We cannot grind gear teeth, so the forearm drive's pinion gets a second, sprung row that takes up the backlash. You are designing that loose row.

Origin: the pinion's axis and toothed end face.
- The pinion has 40 teeth of module 1.5 and a hub of 26.96 mm, 8.1 mm long, on which your part turns. A 34 mm plate closes the hub's end.
- The mating gear has 64 teeth at 78 mm centres; 8 mm of its width is yours.
- Four springs in the pinion push on 5 mm pins that your part carries, 8 mm into the pinion. The first pin is at x = 19, y = 5.3 mm, the others at quarter turns. Each is pushed with about 227 N.
- For assembly, a 4 mm pin lines up both rows at 23 mm radius, 135°.

It runs in grease and rocks by hundredths of a millimetre. 1,500 a year.

To mesh beside the pinion the row needs the same 40 teeth of module 1.5, so it is 63 mm across. It is 8 mm wide, which leaves 0.1 mm of end play behind the plate, so it stays free to turn. The 27 mm bore runs on the hub with 0.04 mm of play.

The springs give 4 × 227 N × 19 mm = 17 N m, or about 575 N at the teeth. That is roughly 120 MPa at the tooth root, modest for 42CrMo4.

The pins are pressed into 4.98 mm holes. These leave 3.7 mm of metal to the bore and nearly 6 mm to the tooth roots.

The blank is turned and the teeth are hobbed. Only the teeth are induction hardened, against wear. The web stays soft, so its reamed pin holes keep their size. The bore is ground last.

The part in build123d (millimetres):

```python
"""R scissor gear."""

import math
from typing import NamedTuple
from build123d import *

class Cut(NamedTuple):
    """A machined feature. It opens toward side at level, and its spots are the other two coordinates."""
    kind: str
    side: str
    level: float
    size: object            # a diameter, or (width, height, corner radius)
    depth: float = 0
    spots: list = [(0, 0)]
    above: float = 0        # metal that stands over level and goes too
    lead: float = 0         # chamfer at the mouth
    fit: bool = False       # H7
    island: float = 0       # a spigot that stays in the middle
    through: bool = False


class Turned(NamedTuple):
    """A round piece along z from 0, as steps of (diameter, length)."""
    outside: list
    inside: list = []
    edge: float = 0.5
    grooves: list = []      # outside: diameter, start and width
    recesses: list = []     # the same, in the bore

    @property
    def length(self):
        return sum(length for _, length in self.outside)


class Gear(NamedTuple):
    module: float
    teeth: int
    start: float
    width: float


class Scissors(NamedTuple):
    """Four die springs in the pockets of a gear, which push on pins of a second, loose row of teeth."""
    spring: float
    wire: tuple
    rate: float
    radius: float
    pin: tuple


def polar(radius, angle, at=(0, 0)):
    return at[0] + radius * math.cos(math.radians(angle)), at[1] + radius * math.sin(math.radians(angle))


def oblong(width, height, radius, at=(0, 0)):
    a, b = width / 2 - radius, height / 2 - radius
    return [(at[0] + i * a, at[1] + k * b, radius) for i, k in ((-1, -1), (1, -1), (1, 1), (-1, 1))]


PRESS = 0.01
PITCH = {3: 0.5, 4: 0.7, 5: 0.8, 6: 1, 8: 1.25, 10: 1.5, 12: 1.75, 16: 2, 20: 2.5}
ROLLERS = [(side * angle, z) for angle, z in ((11, 99.5), (40, 45), (40, 155), (96, 155), (152, 155)) for side in (1, -1)]
SPOUT_TURN = 222
R_SCISSOR_TEETH = Gear(1.5, 40, 0, 8)
SET_UP_PIN, SET_UP_R, SET_UP_TURN = 4, 23, 135  # a fitter's tool, through both rows of the pinion
BACKLASH = 0.08
R_SCISSORS = Scissors(8, (1.9, 1.5), 108, 19, (5, 16))
SPRING_FREE = 15
SPRING_FITTED = 12.8


def spring_seat(scissors):
    return -(SPRING_FREE + scissors.pin[0]) / 2


def scissor_cuts(scissors, width):
    d = scissors.pin[0]
    spots = [polar(spring_seat(scissors) + SPRING_FITTED + d / 2, turn + 90, polar(scissors.radius, turn)) for turn in range(0, 360, 90)]
    return {"pins": Cut("drilled", "+Z", width, d - 2 * PRESS, width + 1, spots, fit=True, through=True)}


def set_up_hole(width):
    return Cut("drilled", "+Z", width, SET_UP_PIN, width + 1, [polar(SET_UP_R, SET_UP_TURN)], fit=True, through=True)


R_HUB = 27
R_SCISSOR = Turned([(63, R_SCISSOR_TEETH.width)], [(R_HUB, R_SCISSOR_TEETH.width)])
R_SCISSOR_CUTS = {**scissor_cuts(R_SCISSORS, R_SCISSOR.length), "set-up pin": set_up_hole(R_SCISSOR.length)}
X, Y, Z = Vector(1, 0, 0), Vector(0, 1, 0), Vector(0, 0, 1)
SPOUT_WAY = X.rotate(Axis.Y, -SPOUT_TURN)
SIDES = {"+X": (Y, Z, X), "-X": (Y, Z, -X), "+Y": (X, Z, Y), "-Y": (X, Z, -Y), "+Z": (X, Y, Z), "-Z": (X, Y, -Z),
         "+spout": (Y, SPOUT_WAY.cross(Y), SPOUT_WAY),
         **{f"+spoke {angle}": (Y.rotate(Axis.Z, angle), Z, X.rotate(Axis.Z, angle)) for angle, _ in ROLLERS}}


def on(side, level, at=(0, 0)):
    """The plane that looks toward side, at that level and spot."""
    u, v, out = SIDES[side]
    return Plane(u * at[0] + v * at[1] + out * (level if side[0] == "+" else -level), u, out)


def contour(circles, inset=0):
    """The face inside the tangents round circles (x, y, radius), listed anticlockwise."""
    circles = [(x, y, r - inset) for x, y, r in circles]
    pairs = list(zip(circles, circles[1:] + circles[:1]))
    normals = [math.degrees(math.atan2(b[1] - a[1], b[0] - a[0]) + math.asin((a[2] - b[2]) / math.dist(a[:2], b[:2]))) - 90 for a, b in pairs]
    edges = []
    for (a, b), before, after in zip(pairs, normals[-1:] + normals, normals):
        sweep = (after - before) % 360 if a[2] > 0 else -((before - after) % 360)
        edges.append(Edge.make_three_point_arc(*(polar(a[2], before + sweep * f, a) for f in (0, 0.5, 1))))
        edges.append(Edge.make_line(polar(a[2], after, a), polar(b[2], after, b)))
    return Face(Wire(edges))


def disc(radius, at=(0, 0)):
    return Face(Wire.make_circle(radius, Plane((*at, 0))))


def pad(outline, axis, start, end, taper=0, edge=0, heel=0):
    """An outline, drawn in the other two coordinates, extruded along axis with draft; edge rounds its far rim, heel its near one."""
    face = outline if isinstance(outline, Face) else contour(outline)
    plane = {"X": Plane.YZ.offset(start), "Y": Plane.XZ.offset(-start), "Z": Plane.XY.offset(start)}[axis]
    way = SIDES["+" + axis][2] * math.copysign(1, end - start)
    face = plane * face
    with BuildPart() as part:
        extrude(face, abs(end - start), way)
        if taper:
            draft(part.faces().sort_by(Axis((0, 0, 0), way))[1:-1], Plane(plane.origin, z_dir=way), taper)
        for radius, rim in ((edge, -1), (heel, 0)):
            if radius:
                fillet(part.faces().sort_by(Axis((0, 0, 0), way))[rim].edges(), radius)
    return part.part.solid()


def spun(points):
    """A solid of revolution about z from corners (radius, z)."""
    return Solid.revolve(Face(Wire.make_polygon([(r, 0, z) for r, z in points])), 360, Axis.Z)


def tube(outside, bore, z0, z1):
    return spun([(bore / 2, z0), (outside / 2, z0), (outside / 2, z1), (bore / 2, z1)])


def drill_depth(cut):
    """How deep the drill's full diameter goes."""
    if cut.kind == "tapped":
        return cut.depth + (2.5 if cut.through else 2) * PITCH[cut.size]
    return cut.depth + cut.through


def cutter(cut):
    """The room that a feature takes, with its mouth at z = 0."""
    if cut.kind == "face":
        return Solid.make_box(*cut.size, cut.above + 1, Plane((-cut.size[0] / 2, -cut.size[1] / 2, 0)))
    top, floor = cut.above + bool(cut.above) / 2, -cut.depth - cut.through / 2
    if isinstance(cut.size, tuple):
        return pad(oblong(*cut.size), "Z", floor, top)
    r = cut.size / 2
    if cut.kind == "flute":  # from its first spot to its second
        return pad([(0, 0, r), (0, top, r)], "X", 0, math.dist(*cut.spots))
    mouth = [(r, -cut.lead), (r + cut.lead, 0), *([(r, 0)] if top else [])] if cut.lead else []
    mouth += [(r, top)] if top or not cut.lead else []
    if cut.kind in ("pocket", "groove"):
        return spun([(cut.island / 2, top), (cut.island / 2, floor), (r, floor), *mouth])
    deep = drill_depth(cut)
    if cut.kind == "drilled":
        return spun([(0, top), (0, -deep - r * math.tan(math.radians(20))), (r, -deep), *mouth])
    core, thread = r - PITCH[cut.size] / 2, cut.depth + 2 * PITCH[cut.size] * cut.through
    return spun([(0, top), (0, -deep - core * math.tan(math.radians(20))), (core, -deep), (core, -thread), (r, -thread), *mouth])


def machine(cuts):
    """Takes the listed features from the part that is being built, one after the other."""
    for cut in cuts.values():
        tool, spots = cutter(cut), cut.spots[:1] if cut.kind == "flute" else cut.spots
        add([on(cut.side, cut.level, at).location * tool for at in spots], mode=Mode.SUBTRACT)


def stepped(steps, edge, outward):
    """Corners (radius, z) along a row of steps, with every sharp edge chamfered."""
    corners, z = [], 0
    for k, (d, length) in enumerate(steps):
        for other, at, way in ((k - 1, z, 1), (k + 1, z + length, -1)):
            sharp = not 0 <= other < len(steps) or (d - steps[other][0]) * outward > 0
            corners += [(d / 2 - edge * outward, at), (d / 2, at + edge * way)][::way] if sharp else [(d / 2, at)]
        z += length
    return corners


def blank(piece):
    inside = stepped(piece.inside, piece.edge, -1) or [(0, 0), (0, piece.length)]
    with BuildPart() as part:
        with BuildSketch(Plane.XZ):
            Polygon(*stepped(piece.outside, piece.edge, 1), *inside[::-1], align=None)
        revolve(axis=Axis.Z)
        for d, start, width in piece.grooves:
            add(tube(d + 5, d, start, start + width), mode=Mode.SUBTRACT)
        for d, start, width in piece.recesses:
            bore_out(d, start, start + width)
    return part.part


def half_tooth(module, teeth, radius, backlash=BACKLASH):
    """Half the angle that a 20 degree involute tooth takes at a radius, less the backlash."""
    pressure = math.radians(20)
    there = math.acos(min(module * teeth / 2 * math.cos(pressure) / radius, 1))
    return math.degrees((math.pi / 2 - backlash / module) / teeth + math.tan(pressure) - pressure - math.tan(there) + there)


def tooth_gaps(gear):
    """What the hob takes from a blank."""
    pitch = gear.module * gear.teeth / 2
    root, tip = pitch - 1.25 * gear.module, pitch + 1.1 * gear.module
    foot = max(root, pitch * math.cos(math.radians(20)))
    flank = [(r, half_tooth(gear.module, gear.teeth, r)) for r in (root, foot, (foot + tip) / 2, tip)]
    left, right = [polar(r, a) for r, a in flank], [polar(r, 360 / gear.teeth - a) for r, a in flank]
    with BuildPart() as gap:
        with BuildSketch(Plane.XY.offset(gear.start)):
            with BuildLine():
                ThreePointArc(*left[1:])
                Polyline(left[3], polar(tip + 1, 180 / gear.teeth), right[3])
                ThreePointArc(*right[1:])
                Polyline(*dict.fromkeys([right[1], right[0], left[0], left[1]]))
            make_face()
        extrude(amount=gear.width)
    return [Rot(0, 0, k * 360 / gear.teeth) * gap.part.solid() for k in range(gear.teeth)]


def bore_out(d, z0, z1, spots=((0, 0),)):
    add([pad(disc(d / 2, at), "Z", z0, z1) for at in spots], mode=Mode.SUBTRACT)


with BuildPart() as gear:
    add(blank(R_SCISSOR))
    machine(R_SCISSOR_CUTS)
    add(tooth_gaps(R_SCISSOR_TEETH), mode=Mode.SUBTRACT)

result = gear.part
```
